Two of these go on every pump, 6,000 a year, one on top of each head. The plate spreads the clamping force over a stack of soft PTFE plates that creep with time.

Datum: centre of its underside, which lies on a PTFE hexagon 104 mm across flats. Six M5 screws stand on radius 50.5, two of them on the y axis. Each has a head 8.5 mm wide and 5 mm high, sits on disc springs 10 mm across and 3.1 mm high as fitted, and presses with 1 kN. Below each screw the PTFE has a round room, 13.2 mm wide and 4 mm deep, which then narrows as a 90° cone. A seventh M5 screw at the centre stands on springs 12 mm across and presses with 500 N.

The six screws should be hidden under caps 0.6 mm thick, which users can remove to clean the head. The top is wiped with ethanol.

Stiffness under 6 × 1 + 0.5 = 6.5 kN, and a shape with deep cups, point to an aluminium die casting, powder coated. The plate itself is only 5 mm thick.

Spring, screw head and cap need 3.1 + 5 + 0.6 = 8.7 mm. So a cup hangs 7 mm below the plate at each corner, inside the room in the PTFE. Its bore is 10.4 mm at the floor and widens upward by 3° a side for the casting's core.

The cup's outside is 12.8 mm and ends in a cone that follows the room. The floor is 3.3 mm thick round the screw, where the springs' inner edge bears.

The centre springs sit in a recess 12.6 mm wide and 1.5 mm deep. A small notch beside each cup lets a blade prise the cap out. The side faces have 2° of draft.

The model, in build123d:

```python
"""Top plate. A cup under each corner holds a screw's disc springs below its cap."""

from math import cos, radians, sin, tan
from build123d import *

head_af = 104
head_r = 6
bolt_r = 50.5
bolt_hole = 5.5
top_t = 5
cap_t = 0.6
cup_d, cup_h, cup_bore, screw_head_h, springs_h = 12.8, 7, 10.4, 5, 3.1  # each head screw's disc springs: 3.5 free, 1 kN as fitted
cup_side, cup_tip = 4.2, 6.6  # a cup ends in a cone, whose thick middle bears the springs' inner edge
centre_bore = 12.6
centre_recess = 1.5
CUT = Mode.SUBTRACT
bolts = [(bolt_r * sin(radians(a)), bolt_r * cos(radians(a))) for a in range(0, 360, 60)]


def turned(*points):
    """A solid of revolution about z, from (r, z) corners."""
    with BuildPart() as p:
        with BuildSketch(Plane.XZ):
            Polygon(*points, align=None)
        revolve(axis=Axis.Z)
    return p.part


def pin(d, z0, z1, draft=1):
    """A round pin of d at z0 that narrows toward z1."""
    return turned((0, z0), (d / 2, z0), (d / 2 - abs(z1 - z0) * tan(radians(draft)), z1), (0, z1))


def slab(size, r, z0, z1, draft=0, at=(0, 0)):
    """A rounded rectangle at z0 that narrows toward z1."""
    with BuildPart() as p:
        with BuildSketch(Plane.XY.offset(z0)), Locations(at):
            RectangleRounded(*size, r) if r else Rectangle(*size)
        extrude(amount=z1 - z0, taper=draft)
    return p.part


def hexagon(af, r=0, sides=6):
    with BuildSketch() as s:
        RegularPolygon(af / 2, sides, major_radius=False, rotation=30)
        if r:
            fillet(s.vertices(), r)
    return s.sketch


floor = top_t - cap_t - screw_head_h - springs_h
with BuildPart() as p:
    extrude(hexagon(head_af, head_r), top_t, taper=2)
    fillet(p.edges().group_by(Axis.Z)[-1], 0.6)
    add([pin(centre_bore, top_t, top_t - centre_recess, 3), pin(bolt_hole + 0.5, top_t, 0, 3)], mode=CUT)
    with Locations(bolts):
        add(turned((0, 0), (cup_d / 2, 0), (cup_d / 2 - 0.15, -cup_side), (cup_tip / 2, -cup_h), (0, -cup_h)))
        add([pin(cup_bore, floor, top_t, -3), pin(bolt_hole, -cup_h, floor, -3)], mode=CUT)
    with PolarLocations(bolt_r - cup_bore / 2, 6, 90):  # notches to prise the caps out
        add(slab((4.6, 3), 0.8, top_t, top_t - 1.5, 5), mode=CUT)

result = p.part
```
